At the front end of each lengthwise rail, a router's gantry needs a firm limit. The rail lies on the top face of a slotted aluminium member, which takes M3 slot nuts, and ends 5.5 mm short of a solid block, whose face is flat up to 14 mm above the member. The gantry's leg has to stop with its flat front face 1.5 mm before the rail's end. That face begins 13 mm above the member. Below it sits the rail carriage, whose rubber seal and screw heads stand up to 0.8 mm ahead of the leg and must never be struck. A lead screw passes overhead, its underside 24.5 mm above the member. A stalled motor pushes with 135 N. Two per machine makes 40 a year.

The solid block can take the blow, so the stop only has to fill the gap and pass the force on. Its body is 5.5 mm thick, 18 mm wide and 18 mm tall, and bears on the block's 14 mm of flat face. The push comes 2 mm above that, and the rail's end keeps the stop from tipping.

A nose reaches 1.5 mm over the rail's end, from 14 mm up. It meets the leg and passes above the rail carriage, so the seal screws still have 0.7 mm left when the gantry stops.

One M3 screw holds it to the slot. A 6.4 mm channel above the screw lets the head and key in, and splits the nose into two lands. Together they offer about 11.6 x 4 mm, so 135 N presses with some 3 MPa.

PETG carries that easily when printed solid. The piece prints on its back with the nose on top, and needs no support.

The part in FreeCAD (millimetres):

```python
"""Rail stop."""

import FreeCAD as App
import Part
from FreeCAD import Vector

EDGE = 1
M3_HOLE, M3_SINK = 3.4, 6.4
SLOT_GRIP = 6.7  # plastic under the head of an M3 x 12 that goes into a slot nut
STOP_T, STOP_W, STOP_H = 5.5, 18, 18
STOP_NOSE, STOP_NOSE_Z = 1.5, 14  # the Y stops reach over the rail block's seal, and meet the upright


def about(width, middle=0):
    return middle - width / 2, middle + width / 2


def slab(xs, ys, zs):
    """A box between two values on each axis."""
    low = Vector(min(xs), min(ys), min(zs))
    return Part.makeBox(*(abs(b - a) for a, b in (xs, ys, zs)), low)


def make_rail_stop():
    """Fills the gap between a Y rail and the front block; the upright meets its nose at x = 0."""
    back = STOP_NOSE + STOP_T
    stop = slab((0, back), about(STOP_W), (0, STOP_H))
    top_sides = [
        e for e in stop.Edges
        if e.CenterOfMass.z > STOP_H - 0.01 and abs(e.CenterOfMass.y) > STOP_W / 2 - 0.01
    ]
    stop = stop.makeChamfer(EDGE, top_sides)
    stop = stop.cut(slab((0, STOP_NOSE), about(STOP_W), (0, STOP_NOSE_Z)))
    stop = stop.cut(slab((0, back), about(M3_SINK), (SLOT_GRIP, STOP_H)))
    stop = stop.cut(Part.makeCylinder(M3_HOLE / 2, SLOT_GRIP, Vector(back - STOP_T / 2, 0, 0)))
    return stop.removeSplitter()


result = make_rail_stop()
Part.show(result)
```
